A cleanroom etcher's cabinet has an equipment bay at each side of its front, and each bay needs a removable cover that shows no screws; one design has to serve both sides, 40 a year. Measured from the bay's inner edge, the cabinet's underside and the cover's front face, the frame stands 22 mm back, the cabinet's outer side lies at 284 mm, and M4 screws come forward through the frame at 10 and 253.5 mm across, each at 60 and 290 mm up. The lid above begins at 349 mm, the stand's top lies level with the underside and reaches forward under the cover, and the side panel's edge lies 23 mm back, while the only load is a hand that wipes the cover or leans on it.

Forty covers a year don't pay for a press tool, so this is a laser-cut tray of 1.5 mm 304, folded on four sides and brushed. Bare stainless stands the wiping and has no paint to chip.

The face is 284 x 346 mm, which leaves 2 mm under the lid and 1 mm above the stand. At 347 mm its lower return would lie on the stand, and a fold slightly low would hold the studs out of line with their screws. Its returns are 22 mm deep. They reach back to the frame, hide the space behind the face and stiffen it against a leaning hand. They also end 1 mm short of the side panel, so the two don't touch.

The face has no holes. Tapped studs are welded to its back for the M4 screws, 59 and 289 mm above its lower edge, and nothing shows in front. As the tray itself is symmetrical, the same folded part fits left and right, and only the studs change places.

The corners stay open, with about 0.3 mm between neighbouring returns. That spares four welds and their grinding on a visible part. At the face, though, each corner is a notch 3 mm square, whose laser-cut edges would be sharp where a hand wipes. They are broken by about 0.3 mm before the tray is brushed. The bends have a 1.5 mm inside radius.

The model, in build123d:

```python
"""Bay skin.

The origin is the middle of the front face, 174 above the cabinet's underside; x runs across, y up and z back toward the frame.
The notches at the face's corners are drawn sharp; their edges are broken by 0.3 before brushing.
UP, REAR and LEFT only name the axes z, x and y here.
"""

from build123d import *

SKIN = 1.5  # stainless covers
HALF_W = 550
BASE_H = 347
BAY_Y = 266  # where the side bays begin
SKIN_DEEP = 22
STAND_GAP = 1  # between the lower return and the stand's top


def both(size, middle=0):
    return middle - size, middle + size


UP = (0, 0, 1)
REAR = (1, 0, 0)
LEFT = (0, 1, 0)


def block(x0, x1, y0, y1, z0, z1, mode=Mode.ADD):
    with Locations(((x0 + x1) / 2, (y0 + y1) / 2, (z0 + z1) / 2)):
        Box(abs(x1 - x0), abs(y1 - y0), abs(z1 - z0), mode=mode)


def folded(points, t):
    """The section of a bent sheet: one face runs through the points, the metal lies to its left, the inside radius is t."""
    near = [Vector(p) for p in points]
    ways = [(b - a).normalized() for a, b in zip(near, near[1:])]
    lefts = [Vector(-w.Y, w.X) for w in ways]
    far = [p + (m + n) * (t / (1 + m.dot(n))) for p, m, n in zip(near, [lefts[0], *lefts], [*lefts, lefts[-1]])]
    with BuildSketch() as sketch:
        Polygon(*near, *far[::-1], align=None)
        for p, q, a, b in zip(near[1:], far[1:], ways, ways[1:]):
            outside, inside = (p, q) if a.cross(b).Z > 0 else (q, p)
            fillet(sketch.vertices().sort_by_distance(inside)[0], t)
            fillet(sketch.vertices().sort_by_distance(outside)[0], 2 * t)
    return sketch.sketch


def prism(section, axis, start, end, mode=Mode.ADD):
    """Extrudes a section along X (drawn in y, z), Y (x, z) or Z (x, y)."""
    plane, way = {"X": (Plane.YZ.offset(start), REAR), "Y": (Plane.XZ.offset(-start), LEFT), "Z": (Plane.XY.offset(start), UP)}[axis]
    extrude(plane * section, amount=end - start, dir=way, mode=mode)


length = HALF_W - BAY_Y
width = BASE_H - STAND_GAP
deep = SKIN_DEEP
t = SKIN

a, b = length / 2, width / 2
with BuildPart() as part:
    prism(folded(((-a, deep), (-a, 0), (a, 0), (a, deep)), t), "Y", *both(b - 2 * t))
    prism(folded(((-b, deep), (-b, 0), (b, 0), (b, deep)), t), "X", *both(a - 2 * t))
    for side in (-1, 1):
        block(side * a, side * (a - t), *both(b - t - 0.2), 3 * t, deep)
        block(*both(a - t - 0.2), side * b, side * (b - t), 3 * t, deep)

result = part.part
```
